A vacuum oven's chamber is a rectangular tube, made from two equal pieces that meet halfway up its sides. You have one of these pieces.

Outside, the tube must match a back plate of 425 × 362 mm with 23 mm corner radii. It runs 365 mm from the front ring to that plate. Racks and trays need at least 416 × 350 mm clear inside.

Measured from the front end, a flange supports the outside at 9 to 13 mm and a stiffening belt at 127 to 247 mm. The belt bears along its two edges only. Everything is welded on. Full vacuum inside puts 0.101 N/mm² on the walls at 250 °C; keep the plain wall below 85 MPa. Heaters are clamped outside, damp loads dry inside, and the inside is wiped with alcohol. We need 1,600 pieces a year.

The longest bare strip lies between belt and back plate: 365 − 247 = 118 mm. Taken as a strip held at both edges, a 3 mm wall sees 0.101 × 118² / (2 × 3²) = 78 MPa. At 2.5 mm it would be 113, over the limit, so I use 3 mm.

The material is 316L, which welds well and stands damp heat and cleaning. Each piece is laser cut as a plain rectangle and folded twice into a U, 425 mm wide and 181 mm high outside. The 20 mm inside radius gives the 23 mm outside that the back plate needs, and leaves no sharp corner to clean. It also keeps the two lengthwise seams out of the corners, in the flat of the side walls, where they are easy to reach and polish.

Inside, the finished tube measures 419 × 356 mm, which clears the racks. There are no holes, so only the welds can leak.

CAD program (FreeCAD, mm):

```python
"""Chamber half."""

import FreeCAD as App
import Part
from FreeCAD import Vector

CHAMBER_W = 419
CHAMBER_D = 368
CHAMBER_H = 356
WALL = 3
CORNER_R = 20
OUT_W, OUT_H, OUT_R = CHAMBER_W + 2 * WALL, CHAMBER_H + 2 * WALL, CORNER_R + WALL


def half_oblong(w, h, r, length):
    """Upper half (y >= 0) of a rounded block along z."""
    box = Part.makeBox(w, h / 2, length, Vector(-w / 2, 0, 0))
    corners = [
        e for e in box.Edges
        if e.BoundBox.ZLength > length / 2 and e.CenterOfMass.y > h / 4
    ]
    return box.makeFillet(r, corners)


length = CHAMBER_D - WALL
outside = half_oblong(OUT_W, OUT_H, OUT_R, length)
inside = half_oblong(CHAMBER_W, CHAMBER_H, CORNER_R, length)

result = outside.cut(inside)
Part.show(result)
```
